This wall closes the front of an underwater robot's box frame; three are needed a year. From the robot's axis, as (port, up) in mm, M5 screws join it to 10 mm side plates at (±133; ±45, ±130) and decks at (−55, 100; ±157), with 3 mm pins at (±133, 88). Ahead it carries a 4.6 kg sonar on M5 at (±30, ±48), plug at (0, 70); cap posts on M5 at (±78, ±84); a 66 mm laser head at (0, 157), four M4 on a 44 mm circle, pins at (±21, 166); and a 66 mm camera seat at (23, −176), M4 at (−3, −176) and (49, −176), pins 10.5 lower. Behind, M5 screws at (±55, ±72) hold a 3 kg housing. Plugs are 16 mm across, hands reach through, and rock may push with 200 N.

Everything here is a hole pattern in one plane, so a flat plate does it: 6061, cut by laser, then drilled, tapped and anodised. Three a year justify nothing more elaborate.

It is 10 mm thick, which gives the rear housing's M5 screws room for their whole grip: they are 90 mm long, pass through 82.5 mm of saddle and reach 7.5 mm into the plate, one and a half diameters. The other holes are plain, because their screws go on into neighbours.

The plate is 276 × 324 mm, flush with the frame. Two tongues reach past it: one up to 182 mm behind the laser head, one down to 195 mm behind the camera seat. Inside corners have a 4 mm radius.

Each of the three plugs gets a 24 mm hole, 4 mm clear all round. Nine windows let hands and air through, and take out about 1 kg. The webs between them run where the screws are, so each screw has whole metal round it.

The model, in FreeCAD:

```python
"""Bow bulkhead."""

import math
import FreeCAD as App
import Part
from FreeCAD import Vector

SIDE_Y = 138
DECK_Z = 162
POCKET_R = 10  # corners of the windows
CAP_SCREW = (78, 84)
PLATE_T = 10
EDGE_Y, EDGE_Z = SIDE_Y - PLATE_T / 2, DECK_Z - PLATE_T / 2
BULKHEAD_SCREW_Z = (-130, -45, 45, 130)
DECK_END_Y = (-55, 100)
PIN_D = 3
BULKHEAD_PIN_Z = 88
BOW_WINDOWS = ((72, 120, -68, 68), (74, 120, 100, 142), (74, 120, -142, -100))  # to port, and mirrored to starboard
PLUG_HOLE = 24
HEAD_D = 66
HEAD_CIRCLE = 44
SEAT_SCREW = 26
SEAT_PIN = 10.5
HEAD_PIN = (21, 9)
BOW_CAMERA = (23, -176)
END_LASER = (0, 157)
MULTIBEAM_SCREW = (30, 48)
MULTIBEAM_PLUG_Z = 70
SADDLE_Y = 55
SADDLE_SCREW_Z = 72
CLEAR = {4: 4.5, 5: 5.5}
SIGNS = (1, -1)


def polar(r, degrees):
    return r * math.cos(math.radians(degrees)), r * math.sin(math.radians(degrees))


def ring_of(r, count, first=0, about=(0, 0)):
    """Evenly spaced points on a circle."""
    return [(about[0] + x, about[1] + y) for x, y in (polar(r, first + 360 * k / count) for k in range(count))]


def corners(x, y):
    """The four points of a rectangular pattern."""
    return [(a * x, b * y) for a in SIGNS for b in SIGNS]


def upright(shape):
    """The edges that run through the thickness of the plate."""
    return [e for e in shape.Edges if e.BoundBox.ZLength > PLATE_T / 2]


def patch(x0, x1, y0, y1, r=POCKET_R):
    """A rectangle between these edges, with round corners."""
    block = Part.makeBox(abs(x1 - x0), abs(y1 - y0), PLATE_T, Vector(min(x0, x1), min(y0, y1), 0))
    return block.makeFillet(r, upright(block)) if r else block


def disc(x, y, r):
    """A circle, as thick as the plate."""
    return Part.makeCylinder(r, PLATE_T, Vector(x, y, 0))


def plate_holes(size, points, threaded=False):
    d = size if threaded else CLEAR[size]
    return [disc(x, y, d / 2) for x, y in points]


def plate_pins(points):
    return [disc(x, y, PIN_D / 2) for x, y in points]


def seat_pins(about):
    return [(about[0] + s * SEAT_SCREW, about[1] - SEAT_PIN) for s in SIGNS]


def head_pins(about):
    """They lie to one side, so that a head goes on one way only."""
    return [(about[0] + s * HEAD_PIN[0], about[1] + HEAD_PIN[1]) for s in SIGNS]


def seat_screws(about):
    return ring_of(SEAT_SCREW, 2, 0, about)


def head_screws(about):
    return ring_of(HEAD_CIRCLE / 2, 4, 45, about)


def mirrored(windows):
    return [patch(s * x0, s * x1, y0, y1) for x0, x1, y0, y1 in windows for s in SIGNS]


BULKHEAD_SCREWS = [(s * EDGE_Y, z) for z in BULKHEAD_SCREW_Z for s in SIGNS] + [(y, s * EDGE_Z) for y in DECK_END_Y for s in SIGNS]
BULKHEAD_PINS = [(s * EDGE_Y, BULKHEAD_PIN_Z) for s in SIGNS]
SADDLE_SCREWS = corners(SADDLE_Y, SADDLE_SCREW_Z)

# x to port, y up
y, z = BOW_CAMERA
laser_tongue = patch(END_LASER[0] - 26, END_LASER[0] + 26, 0, END_LASER[1] + 25, 6)
camera_tongue = patch(y - HEAD_D / 2, y + HEAD_D / 2, 0, z - 19, 6)
plate = patch(-SIDE_Y, SIDE_Y, -DECK_Z, DECK_Z, 0).multiFuse([laser_tongue, camera_tongue]).removeSplitter()

# round inside corners, where the tongues leave the plate
square = [
    e for e in upright(plate)
    if abs(abs(e.CenterOfMass.y) - DECK_Z) < 0.01 and abs(e.CenterOfMass.x) < SIDE_Y - 1
]
plate = plate.makeFillet(4, square)

windows = [
    disc(*END_LASER, PLUG_HOLE / 2),
    disc(y, z, PLUG_HOLE / 2),
    disc(0, MULTIBEAM_PLUG_Z, PLUG_HOLE / 2),
    *mirrored(BOW_WINDOWS),
    patch(-62, 62, 92, 124),
    patch(-62, 62, -140, -86),
    patch(-50, 50, -36, 36),
]

holes = (
    plate_holes(5, BULKHEAD_SCREWS + corners(*CAP_SCREW))
    + plate_holes(4, head_screws(END_LASER))
    + plate_pins(BULKHEAD_PINS + head_pins(END_LASER))
    + plate_holes(5, corners(*MULTIBEAM_SCREW))
    + plate_holes(5, SADDLE_SCREWS, threaded=True)
    + plate_holes(4, seat_screws(BOW_CAMERA))
    + plate_pins(seat_pins(BOW_CAMERA))
)

result = plate.cut(windows + holes)
Part.show(result)
```
